Under the front edge of a lawn robot's deck, two of these a year guide the bumper's arms and stop the bumper being pulled off, even if someone lifts the 3.8 kg robot by it. The datum is the deck's underside, midway between two M2 screws 9.5 mm apart that come down from a switch above and stand out 4.6 mm. The arm fills the space from 0.4 to 8.8 mm down, is 26 mm wide, and has a window 19.5 mm wide that reaches from 3.5 mm behind the datum to 9.5 mm ahead; it must slide 6 mm rearward and keep 0.75 mm to each side for growth in the sun. The deck's front edge lies 5.3 mm ahead of the datum, and the middle of the bumper's bar 17.8 mm ahead.

The arm's window calls for a post with a wider foot below it, and PA12 powder printing makes that in one piece.

The post is 18 mm wide, which leaves the 0.75 mm a side, and 7 mm long. Its rear face meets the window's rear edge and holds the bumper in, while ahead of it 6 mm stays free for the slide. At 9.2 mm deep it gives the arm 0.4 mm below as well as above.

The foot is 26 x 11 mm and 2.5 mm thick. If the robot is lifted by the bar at one arm, 37 N, the arm tips about the deck's front edge and presses on the foot with 37 x 12.5 / 10.8 = 43 N. Each overhang of 4 mm carries half: 21.5 x 4 / (11 x 2.5² / 6) = 7.5 MPa, which nylon bears.

The switch's own screws hold it. A roof of 2.5 mm leaves 2.1 mm of thread for an M2 nut. Pockets 4.1 mm across flats, open from below, keep the nuts from turning.

The part in build123d (millimetres):

```python
"""Bumper keeper. z = 0 lies against the plate; the nuts of the switch's screws sit in its pockets."""

from build123d import *

CLEAR = {2: 2.4, 2.5: 2.9, 3: 3.4, 4: 4.5, 5: 5.5, 6: 6.6}  # clearance holes
BELOW = (Align.CENTER, Align.CENTER, Align.MAX)
SIDES = (-1, 1)
PLATE_T = 5
DECK = 62  # top of the plate
UNDER = DECK - PLATE_T
SWITCH_L = 19.8
SWITCH_T = 6.4
SWITCH_HEEL = 2.3
SWITCH_FACE = -2.5
SWITCH_Z = DECK + SWITCH_T / 2
SWITCH_MIDDLE = SWITCH_L / 2 - SWITCH_HEEL
SWITCH_HOLES = [(SWITCH_MIDDLE + s * 9.5 / 2, SWITCH_FACE + 7.3) for s in SIDES]
LEVER_H = 4
BAR_H = 16
BAR_TOP = SWITCH_Z + LEVER_H / 2
KEEPER_W, KEEPER_L, KEEPER_ROOF, KEEPER_FLANGE_T, NUT_POCKET = 18, 7, 2.5, 2.5, 4.1
ARM_W = 26
ARM_T = 3
ARM_TAIL = 4
ARM_PLAY = 0.4
ARM_TOP = BAR_TOP - BAR_H

post, screws = UNDER - ARM_TOP + ARM_T + ARM_PLAY, [(x - SWITCH_MIDDLE, 0) for x, _ in SWITCH_HOLES]
with BuildPart() as keeper:
    Box(KEEPER_W, KEEPER_L, post, align=BELOW)
    chamfer(keeper.edges().group_by(Axis.Z)[-1], 0.3)
    with Locations((0, 0, -post)):
        Box(ARM_W, KEEPER_L + ARM_TAIL, KEEPER_FLANGE_T, align=BELOW)
    chamfer(keeper.edges().group_by(Axis.Z)[0], 1)
    with BuildSketch(Plane.XY.offset(-KEEPER_ROOF)):
        with Locations(*screws):
            RegularPolygon(NUT_POCKET / 2, 6, major_radius=False)
    extrude(amount=-post, mode=Mode.SUBTRACT)
    with Locations(*screws):
        Hole(CLEAR[2] / 2)

result = keeper.part
```
